A folded dust strip, 92 mm wide and 601 mm long, lies over a slot in a machine's deck and needs a firm seat at each end, 800 seats a year. Measured from the deck and the strip's centre line, its inside is 89.6 wide with its ceiling 20.8 up, its inside bends have a radius of 1.2, its end cap has M4 holes at ±32 and 10 up, and its top has an M3 hole on the centre line, 6 mm in from the cap's inner face. M4 threads lie under the 1.5 mm deck at ±20, in one row with that hole, and the only load is a hand leaning on the strip.

The strip should come off without loosening its seat, so the seat has its own screws into the deck and separate threads for the strip. It is a small aluminium block, milled from plate, with the cross holes drilled in a jig.

Its height is exactly the 20.8 mm under the strip's ceiling, so a leaning hand presses on metal and not on the folds. At 84 mm wide it leaves 2.8 mm on each side. It is 12 mm deep. The top edges have a 1 mm chamfer to keep out of the strip's bends.

The two deck screws are sunk 4.4 mm, so their heads stay under the strip. The M4 threads for the cap go right through. The block is therefore the same from front and back, and one piece serves both ends.

CAD program (OpenSCAD, mm):

```openscad
// Strip support.

$fn = 96;
eps = 0.01;

M3 = 3;
M3_PITCH = 0.5;
M4 = 4;
M4_CLEARANCE = 4.5;
M4_COUNTERBORE = 8;

COVER = 1.2;
END_SUPPORT_X = [-20, 20];
STRIP_H = 22;
SUPPORT = [84, 12, STRIP_H - COVER];
SUPPORT_CHAMFER = 1;
STRIP_SCREW_X = [-32, 32];
STRIP_SCREW_Z = 10;

HEAD_SUNK = 4.4;

wide = SUPPORT[0];
deep = SUPPORT[1];
high = SUPPORT[2];

// A hole down from z = 0, open at the top.
module bore(d, depth) {
    translate([0, 0, -depth])
        cylinder(d = d, h = depth + eps);
}

// A thread at its major diameter; its core hole is drilled on by 2.5 pitches.
module tapped(screw, pitch, depth) {
    bore(screw, depth);
    bore(screw - pitch, depth + 2.5 * pitch);
}

module counterbored(clearance, counterbore, depth, sunk) {
    bore(clearance, depth);
    bore(counterbore, sunk);
}

// A block with its top edges chamfered.
module chamfered_block(size, c) {
    hull() {
        translate([-size[0] / 2, -size[1] / 2, 0])
            cube([size[0], size[1], size[2] - c]);
        translate([0, 0, size[2] - c])
            linear_extrude(height = c, scale = [1 - 2 * c / size[0], 1 - 2 * c / size[1]])
                square([size[0], size[1]], center = true);
    }
}

module support() {
    difference() {
        chamfered_block(SUPPORT, SUPPORT_CHAMFER);

        for (x = END_SUPPORT_X)
            translate([x, 0, high])
                counterbored(M4_CLEARANCE, M4_COUNTERBORE, high + eps, HEAD_SUNK);

        translate([0, 0, high])
            tapped(M3, M3_PITCH, 8);

        for (x = STRIP_SCREW_X)
            translate([x, 0, STRIP_SCREW_Z])
                rotate([90, 0, 0])
                    cylinder(d = M4, h = deep + 2 * eps, center = true);
    }
}

support();
```
